Hinge side of a door: that is this part's job. The doors are bent from 5 mm acrylic and close the hood of a slide stainer. Six blocks a machine, 1,200 a year. The hinge may not put a screw or a hole through the door.

Take the hinge axis as datum. The door's inner face runs round it at a radius of 10 mm and then goes off as a tangent, flat for more than 90 mm. The block sits inside that bend.

It turns on a steel bush of 9.85 mm diameter, whose barrel is 10.8 mm long beyond its collar. In some hinges a friction washer, 20 mm outside and 10.2 inside, is pressed on the block's face with 165 N, and drags with 0.75 N m. The block passes that on to the door, together with half a door's weight, 6.4 N.

Since no screw may pass through the door, the block is cemented in, and acrylic on acrylic makes the strongest such joint. It is routed from 10 mm extruded sheet, which keeps within 5%, so 9.5 to 10.5 mm. In a plain hinge the bush's 10.8 mm barrel then reaches right through, with 0.3 to 1.3 mm to spare. In a friction hinge it also passes through the washer, which is 1.4 mm thick when pressed: 9.5 + 1.4 = 10.9 mm, so the barrel just stays clear of the hood's block. Cast sheet may be 1.4 mm under, and the barrel would then bottom there and take the force off the washer, so that the door could fall; a cast block must be milled to 10 mm from 12 mm sheet.

Round the axis the outline is an arc of 9.95 mm radius, 0.05 less than the bend, for the cement. That also backs nearly the whole 20 mm washer. From there a foot runs 27 mm down the door's flat. The foot takes the hinge's drag: over a joint 27 x 10 mm, 750 N mm give 750 / (10 x 27² / 6) = 0.6 MPa at its ends. The foot tapers to 5 mm, as its tip carries little.

The bore is reamed to 10 mm, 0.15 over the bush, so that the door turns freely. Both its edges are chamfered by 0.5 mm to let the bush in without chipping them.

The part in CadQuery (millimetres):

```python
"""Door block. Fills the door's top bend and runs a little way down its slope."""

from math import cos, radians, sin
import cadquery as cq

RIGHT = (1, 0, 0)
HEIGHT = 368
HINGE_Z = 353
DOOR_T = 5
BLOCK_T = 10
DOOR_R = HEIGHT - HINGE_Z
DOOR_SLOPE = 28
BUSH_D = 10
BUSH_LEAD_IN = 0.5


def door_slope(x):
    """A plane through the hinge axis at x: its first axis runs down the door's slope, its second inward."""
    return cq.Plane(
        origin=(x, 0, 0),
        xDir=(0, -sin(radians(DOOR_SLOPE)), -cos(radians(DOOR_SLOPE))),
        normal=RIGHT,
    )


r = DOOR_R - DOOR_T - 0.05
hinge = (
    cq.Workplane(door_slope(0))
    .moveTo(0, -r)
    .lineTo(27, -r)
    .lineTo(27, 5 - r)
    .lineTo(r * cos(radians(60)), r * sin(radians(60)))
    .threePointArc((-r, 0), (0, -r))
    .close()
    .moveTo(0, 0)
    .circle(BUSH_D / 2)
    .extrude(BLOCK_T / 2, both=True)
    .edges(cq.selectors.RadiusNthSelector(0))
    .chamfer(BUSH_LEAD_IN)
)

result = hinge
```
